An electronics rack slides into a round titanium housing and is fixed only at the cap it enters with. This part supports its far end, so that it neither rattles nor scratches the bore.

Datum is the housing's axis. The bore is 150 mm, with a small chamfer at its mouth. The wall is 12 mm thick, and at 600 bar the sea closes the bore by about 0.26 mm a side. The rack ends in an upright 3 mm plate with two M5 threads, 40 mm left and right of the axis and 14 mm below it. The plate is 124 mm wide, and its upper edge lies 2 mm below the axis. From that plate to the far cap there are 13 mm. The far cap has an evacuation port and a relief valve of 12 mm bore, and air from the whole housing must reach both.

The rack weighs about 1.5 kg and is carried about on a rolling ship. The inside is dry. Twelve a year.

The ring should touch the bore softly and still slide, so an O-ring does the touching. Acetal carries it: it turns cleanly and can't scratch the sealing bore.

The disc is 149.4 mm across, 0.3 mm clear all round. A groove 4.7 mm wide and 2.7 mm deep holds a 3.53 mm cord. The cord stands 0.53 mm proud of the bore, a squeeze of 15 %, which centres the rack and takes up its movement. At 600 bar the disc still has 0.04 mm all round, and the squeeze rises to 22 %.

Ten millimetres of thickness leaves room for the groove and keeps 3 mm to the far cap. Two holes for M5 screws are countersunk on that side, so that no head stands in the gap.

The O-ring closes the edge, so without another way the air behind the disc would be shut off from the rack. A 24 mm hole in the middle lets it through to the port and the valve. The rack's plate covers the lower part of the hole; about 270 mm² stay open above it, more than twice the 113 mm² of the valve's bore.

CAD program (build123d, mm):

```python
"""Tray ring. Centres the tray's far end in the bore, on an O-ring.

z runs along the housing's axis, from the rack's plate (z = 0) toward the far cap; y is up."""

import math
from collections import namedtuple
from build123d import *

Housing = namedtuple("Housing", "bore wall length flange spigot screw screws saddles valve")
SMALL = Housing(150, 12, 400, 20, 25, 5, 3, (100, 350), 40)
GROOVE_W = 4.7
GROOVE_DEPTH = 2.8
TRAY_SCREWS = [(-40, -14), (40, -14)]
TRAY_RING_T, TRAY_RING_HOLE = 10, 24
TOP = (Align.CENTER, Align.CENTER, Align.MAX)
COUNTERSINK = {4: (4.5, 9.2, 8.96, 2.5), 5: (5.5, 11.4, 11.2, 3)}  # ISO 10642: hole, countersink, head, key


def outline(points, plane=Plane.XY):
    """A closed outline through (x, y) corners; a third number rounds that corner."""
    with BuildSketch(plane) as sketch:
        Polygon(*[p[:2] for p in points], align=None)
        for x, y, radius in (p for p in points if len(p) == 3):
            fillet(sketch.vertices().sort_by_distance((x, y, 0))[0], radius)
    return sketch.sketch


def half_section(points):
    """The (r, z) outline of a turned piece."""
    return outline(points, Plane.XZ)


def drill(places, d, depth, above=0):
    """Holes that go down the -z of each place, and clear what lies above it."""
    if places:
        with Locations(*[place * Pos(0, 0, above) for place in places]):
            Cylinder(d / 2, depth + above, align=TOP, mode=Mode.SUBTRACT)


def cone_seats(places, d, angle):
    """What a drill's point or a countersink leaves under each place."""
    if places:
        with Locations(*places):
            Cone(0, d / 2, d / 2 / math.tan(math.radians(angle / 2)), align=TOP, mode=Mode.SUBTRACT)


def countersunk_holes(places, size, depth):
    drill(places, COUNTERSINK[size][0], depth)
    cone_seats(places, COUNTERSINK[size][1], 90)


def groove(r, z, width=GROOVE_W, depth=GROOVE_DEPTH):
    return [(r, z - width / 2), (r - depth, z - width / 2), (r - depth, z + width / 2), (r, z + width / 2)]


r, hole = SMALL.bore / 2 - 0.3, TRAY_RING_HOLE / 2
with BuildPart() as ring:
    revolve(half_section([(hole, 0), (r, 0), *groove(r, TRAY_RING_T / 2, depth=2.7), (r, TRAY_RING_T - 1), (r - 1, TRAY_RING_T), (hole, TRAY_RING_T)]), Axis.Z)
    countersunk_holes([Pos(x, y, TRAY_RING_T) for x, y in TRAY_SCREWS], 5, TRAY_RING_T)

result = ring.part
```
